A small wiring chamber on a motor is open at the top, and a removable cover closes it. We need the seal between them, against dust only.

Datum: the top of the chamber's rim. The opening is 10.5 x 22.1 mm, and the rim round it is 1.3 mm wide at its narrowest. The cover's flat inner roof lies 1.2 mm above the rim at the front and 1.4 mm at the rear. Inside, the cover is 16.3 mm long and 26 mm wide. It is lowered from above and then held by two small screws at its front, which don't pull it down, so the seal must not push back hard. It has to stay in the cover when a fitter lifts that off. The chamber gets about as warm as the motor: 95 °C at rated load, and up to 120 °C with poor cooling, before the motor's thermal switch opens. Yearly need: 4,000.

Nothing passes through this joint, so a plain pad does, with no window to line up with a 1.3 mm rim. It measures 15.9 x 25.2 mm with 1 mm corners and fits the cover with 0.4 mm at each side and 0.2 mm at each end.

The gap varies from 1.2 to 1.4 mm, and the screws give no clamping force. Solid rubber would either miss the rim or lift the cover. Closed-cell foam, 2 mm thick, is squeezed by 30 to 40% over that range and pushes back gently. It must be a grade for 120 °C, such as silicone foam, with an adhesive that bears as much.

The foam is bought self-adhesive, die-cut, and stuck to the cover's roof, so it comes off with the cover.

CAD program (OpenSCAD, mm):

```openscad
// Lid gasket. Self-adhesive closed-cell pad in the cover, which presses it on the chamber's rim. Drawn unsqueezed, with z up from the top of the rim;
// x runs along the motor from its mounting face, so the pad lies at x = -70.1 to -54.2

$fn = 96;

box_seam = -70.3;
box_base_front = -54;
box_half = 15.5;
red_wall = 2.5;
red_play = 0.2;
lid_gasket_thick = 2;

red_inner = -box_half + red_wall;
lid_gasket = [box_seam + red_play, box_base_front - red_play, red_inner + 2 * red_play, -red_inner - 2 * red_play, 1];

module rectangle(x0, x1, y0, y1, radius) {
    translate([x0 + radius, y0 + radius])
        offset(r = radius)
            square([x1 - x0 - 2 * radius, y1 - y0 - 2 * radius]);
}

linear_extrude(height = lid_gasket_thick)
    rectangle(lid_gasket[0], lid_gasket[1], lid_gasket[2], lid_gasket[3], lid_gasket[4]);
```
